This is the outer shaft of a laparoscopic instrument, which passes through a port of 10.3 mm bore. From its front end, the clevis that carries the jaws seats on the end face with a 10 mm shoulder and reaches 7 mm inside with an M8.5 × 0.5 thread. At 271 mm the shaft meets a 304 stainless hub with a 10 mm neck and a register 8.15 mm across and 1 mm long. A push rod slides inside on guides 7.7 mm across, and flushing water runs past them. The jaws' reaction pulls on the shaft with up to 900 N, and surgeons lean on it sideways. It must keep in gas at 15 mmHg and bear steam at 134 °C. Make 1,500 a year.

Drawn 304 tube of 10 × 1 mm is a stock size that needs no turning outside, and it welds to the hub. Its 8 mm bore gives the guides 0.3 mm of room.

The 1 mm wall is there for bending and for the thread. A 0.5 mm wall would lose about 40% of the bending stiffness and leave only 0.25 mm behind the thread. As drawn, 0.75 mm remains there: 900 N over 21.8 mm² is 41 MPa.

The tube is sawn and both ends are faced square. The front is tapped M8.5 × 0.5 for 7.5 mm, so the clevis reaches its shoulder before the thread ends. The rear has an 8.2 mm socket, 1.1 mm deep, that centres the hub for a butt weld. The weld melts through the register, which closes the joint to gas and leaves no crevice. Polishing follows the welding.

CAD program (FreeCAD, mm):

```python
"""Tube."""

import FreeCAD as App
import Part
from FreeCAD import Vector

SHAFT_D, WORKING_L = 10, 330
JAW_L = 38.5
CLEVIS_L = 22
CLEVIS_M = 8.5
CLEVIS_GRIP = 7
TUBE_WALL = 1
SOCKET_D = 8.2
REGISTER_L = 1
KNOB_L = 30.5
HUB_NECK_TO = -29
JAW_X = -KNOB_L - WORKING_L + JAW_L
TUBE_X = JAW_X + CLEVIS_L
TUBE_L = HUB_NECK_TO - TUBE_X

bore, socket = SHAFT_D - 2 * TUBE_WALL, TUBE_L - REGISTER_L - 0.1

origin, axis = Vector(0, 0, 0), Vector(1, 0, 0)

tube = Part.makeCylinder(SHAFT_D / 2, TUBE_L, origin, axis)
tube = tube.cut(Part.makeCylinder(bore / 2, TUBE_L, origin, axis))
tube = tube.cut(Part.makeCylinder(CLEVIS_M / 2, CLEVIS_GRIP + 0.5, origin, axis))
tube = tube.cut(
    Part.makeCylinder(SOCKET_D / 2, TUBE_L - socket, Vector(socket, 0, 0), axis)
)

result = tube
Part.show(result)
```
